Air leaves each chamber of a small pump through four 1 mm holes, set on a 2 mm radius in a plastic wall 1.2 mm thick, and must not come back; two such outlets per pump make 120,000 valves a year. In the middle of the four holes is a 1.6 mm hole to hold the valve, and on the chamber's side the wall lies in a recess 1.3 mm deep and 5.4 mm across, beyond which nothing may project. The outlet side has 2.2 mm of headroom, the pump makes 50 strokes a second at up to 20 kPa, and the air may be at -10 or 45 °C.

A silicone umbrella needs no spring or screw and stays supple in frost. It is pressed and cured in one piece.

The holes reach 2.5 mm from the centre, so the head is 6.4 mm across and its lip lands between 2.8 and 3.2 mm, just outside them. The lip is moulded 0.2 mm below the seat; fitting the valve bends it up, and that preload closes it between strokes. The head is only about 0.5 mm thick, so it lifts easily, and at 0.8 mm high it leaves 1.4 mm above it to open.

The stem fills the 1.6 mm hole. Below the wall a 2.3 mm head holds it, an undercut of 0.35 mm that the rubber can strip out of the mould. The head tapers to a 1.1 mm tail, by which the valve is pulled in. Snipped off, it ends 1.3 mm below the wall, level with the recess. Moulded to that length, it would have only 0.2 mm of straight tail, which nobody can grip. So it is moulded 8 mm longer, and the program draws it so: as the head enters the hole, about 6 mm then stands out of the recess to pull on.

The part in CadQuery (millimetres):

```python
"""Umbrella valve. z = 0 is the seat; the lip is moulded below it, so that it presses. It is pulled in by a tail, which is then snipped off; tail = 0 draws it snipped."""

import cadquery as cq

PLATE_T = 2.5
TAIL_D = 1.1
DUCT_H = 1.3
UMBRELLA_D = 6.4
UMBRELLA_RIM = 0.25
UMBRELLA_PRESS = 0.2
STEM_D = 1.6
tail = 8  # as moulded

rim, stem, head = UMBRELLA_D / 2, STEM_D / 2, DUCT_H - PLATE_T
result = (
    cq.Workplane("XZ")
    .polyline([
        (0, 0.8), (1, 0.8), (rim, UMBRELLA_RIM), (rim, -UMBRELLA_PRESS), (rim - 0.4, -UMBRELLA_PRESS), (stem, 0.3), (stem, head),
        (stem + 0.35, head), (stem + 0.35, head - 0.5), (TAIL_D / 2, head - 1.1), (TAIL_D / 2, -PLATE_T - tail), (0, -PLATE_T - tail),
    ])
    .close()
    .revolve(360, (0, 0), (0, 1))
)
```
